- Fourteen of these share the thrust in a flat bearing between a gear and a housing wall. 14,000,000 are needed a year.
- Both machine faces are 58 HRC or harder, Ra 0.2, and 1.990 to 2.000 mm apart. The roller touches both and sets that distance.
- It lies radially, with its middle 8.5 mm from the shaft axis. Its pocket runs from radius 6.15 to 10.85 mm and should leave about 0.2 mm end play.
- Cage lips 1.85 mm apart, 0.5 mm above and below the roller's axis, keep it in.
- Peak thrust on the bearing is 7.5 kN, or 536 N on each roller if they share it evenly. Static safety by ISO 76 must be at least 3.
- It spins at 17,000 rpm in its pocket and slips slightly toward both ends, in gear oil up to 100 °C.

The gap between the faces fixes the diameter: 2.0 mm, 0/-0.01. The pocket less its end play gives 4.5 mm of length.

With edges rounded 0.15 mm, 4.2 mm is effective. ISO 76 then allows 220 x 4.2 x 2 = 1,848 N, which is 3.4 times the 536 N peak. That rating assumes hard bearing steel, so the roller is 100Cr6, hardened through. Its tempering temperature is above 100 °C, so it stays hard in service.

Even sharing needs equal diameters, so each bearing takes its set from one 0.002 mm group.

A plain cylinder would press hardest at its ends, where it also slips. The radius therefore falls by 0.005 mm over the last 0.5 mm at each end.

Fourteen million a year calls for cold heading from wire, then hardening, tumbling, centreless and end grinding, and polishing. Rounded edges suit the header, whose die does not fill sharp corners. The flat ends meet the pocket's ends squarely.

The part in FreeCAD (millimetres):

```python
"""Roller, drawn upright: its own axis is Z and its middle is the origin, not the shaft axis."""

import FreeCAD as App
import Part
from FreeCAD import Vector

ROLLER_D = 2.0  # ISO 3096 needle diameter, 0/-0.01, one bearing's set from one gauge of 0.002; it sets the height
ROLLER_L = 4.5
ROLLER_EDGE = 0.15
TAPER, TAPER_L = 0.005, 0.5  # end relief against edge stress
ROLLER_R, ROLLER_END = ROLLER_D / 2, ROLLER_L / 2
ROLLER_FLANK = [(ROLLER_R - TAPER, -ROLLER_END), (ROLLER_R, TAPER_L - ROLLER_END),
                (ROLLER_R, ROLLER_END - TAPER_L), (ROLLER_R - TAPER, ROLLER_END)]

points = [Vector(x, 0, z) for x, z in [(0, -ROLLER_END), *ROLLER_FLANK, (0, ROLLER_END)]]
profile = Part.Face(Part.makePolygon(points + points[:1]))
roller = profile.revolve(Vector(0, 0, 0), Vector(0, 0, 1), 360)

end_edges = [edge for face in roller.Faces if isinstance(face.Surface, Part.Plane) for edge in face.Edges]
result = roller.makeFillet(ROLLER_EDGE, end_edges)
Part.show(result)
```
